Guide rollers in a lifting mast need a fixed axle that also houses a small side roller. Measure outward from the face of the steel plate that carries it.

- The plate is 14 or 20 mm thick, with a 25 mm hole.
- Main roller: 40 mm bore, 71.5 mm outside. Its inner ring is 20 mm wide and 50 mm across; the outer ring is 24 mm wide and must turn freely. A DIN 471 ring, 40 × 1.75, retains it.
- The opposite rail face is at 31 mm.
- The side roller's holder is a block of 27.9 × 21.9 mm with 4.5 mm corners. Its back lies at 6.5 mm when set. It must be adjustable from behind the plate with an M10 screw.
- Loads: 14 kN across the axle, along the holder's longer side, and up to 4.1 kN endwise.
- 1,800 a year.

Two rollers have to share 31 mm of depth, so the side roller goes inside the main roller's axle. The stub is turned from S355, which welds well to the plate, and its pocket is milled.

A 14 mm spigot locates it in the 25 mm hole. A collar, 48 mm across and 5 mm thick, gives room for the weld and touches only the inner ring, so the outer ring runs free. The 40 mm seat ends at 29 mm, 2 mm short of the opposite rail. The retaining ring's groove starts where the inner ring ends, at 25 mm.

The pocket is 28 × 22 mm and reaches down to the collar, leaving 1.5 mm behind the holder for adjustment. A central M10 bore takes the setting screw. At the collar the hollow seat bends under 14 kN × 12 mm, which gives about 39 MPa.

CAD program (CadQuery, mm):

```python
"""Roller stub."""

import cadquery as cq

RAIL_T = 14
MAST_ROLLER = (40, 71.5, 24)
MAST_RACE_W = 20
STUB_COLLAR = 5
STUB_SPIGOT = RAIL_T

STUB_D = 48
STUB_HOLE = 25
STUB_FIT = MAST_ROLLER[0] - 0.02
STUB_PILOT, STUB_GROOVE = STUB_HOLE - 0.04, (37.5, STUB_COLLAR + MAST_RACE_W, STUB_COLLAR + MAST_RACE_W + 1.85)  # groove for DIN 471
STUB_POCKET = (28, 22)
STUB_POCKET_R = 4.5

(groove, low, high), (x, y) = STUB_GROOVE, STUB_POCKET

stub = (
    cq.Workplane("XY")
    .circle(STUB_D / 2)
    .extrude(STUB_COLLAR)
    .faces(">Z")
    .workplane()
    .circle(STUB_FIT / 2)
    .extrude(MAST_ROLLER[2])
    .faces(">Z")
    .edges()
    .chamfer(0.5)
    .faces("<Z")
    .workplane()
    .circle(STUB_PILOT / 2)
    .extrude(STUB_SPIGOT)
    .faces("<Z")
    .edges()
    .chamfer(1)
    .faces("<Z")
    .workplane()
    .hole(10)
)

ring = (
    cq.Workplane("XY", origin=(0, 0, low))
    .circle(STUB_D / 2)
    .circle(groove / 2)
    .extrude(high - low)
)
pocket = (
    cq.Workplane("XY", origin=(0, 0, STUB_COLLAR))
    .rect(x, y)
    .extrude(MAST_ROLLER[2])
    .edges("|Z")
    .fillet(STUB_POCKET_R)
)

result = stub.cut(ring).cut(pocket)
```
